- Non-slip surface on which dogs stand while they are washed, dried and clipped.
- It covers a flat board of 1,077 x 657 mm with 21.5 mm corner radii, and is fixed to it for good.
- A metal edge trim laps 3.5 mm over its rim all round, on a bead of polyurethane sealant. The trim's height can follow the mat's thickness.
- Wet paws and claws, loose hair, disinfectant. It is wiped down after every dog.
- There is no money for a mould.
- 1,500 a year.

Paws need grip, but the groomer needs a surface that wipes clean, so the texture must be fine and shallow. Rubber sheet, 2 mm thick, comes on rolls already embossed with ribs, which avoids the mould. The ribs repeat every 4 mm. The V-shaped grooves between them are 2 mm wide and only 0.2 mm deep, so a cloth reaches the bottom and 1.8 mm of rubber remains under them.

The grooves run across the table, to resist paws that slide along its length.

The outline is the board's own, cut in one stroke with a steel-rule die, so mat and board edges line up under the trim. The trim's lip covers the cut edge, where claws and water would otherwise start to lift it. The grooves run out under the lip along both long sides, so the bead of sealant must fill them there to keep water out. Glue over the whole area holds the rest.

The model, in CadQuery:

```python
"""Mat. Cut from a roll that comes embossed with fine non-slip ribs."""

import cadquery as cq

TOP_L = 1080
TOP_W = 660
TOP_R = 23
MAT_T = 2
TRIM_T = 1.5
RIB_PITCH, RIB_GAP, RIB_H = 4, 2, 0.2


def top_outline():
    return (
        cq.Sketch()
        .rect(TOP_L - 2 * TRIM_T, TOP_W - 2 * TRIM_T)
        .vertices()
        .fillet(TOP_R - TRIM_T)
        .reset()
    )


groove = [(RIB_GAP / 2, MAT_T), (0, MAT_T - RIB_H), (-RIB_GAP / 2, MAT_T)]
ribs = [(at + x, z) for at in range(TOP_L // 2, -TOP_L // 2 - 1, -RIB_PITCH) for x, z in groove]

blank = cq.Workplane("XY").placeSketch(top_outline()).extrude(2 * MAT_T, both=True)

result = (
    cq.Workplane("XZ")
    .polyline([(-TOP_L / 2, 0), (TOP_L / 2, 0), *ribs])
    .close()
    .extrude(TOP_W / 2, both=True)
    .intersect(blank)
)
```
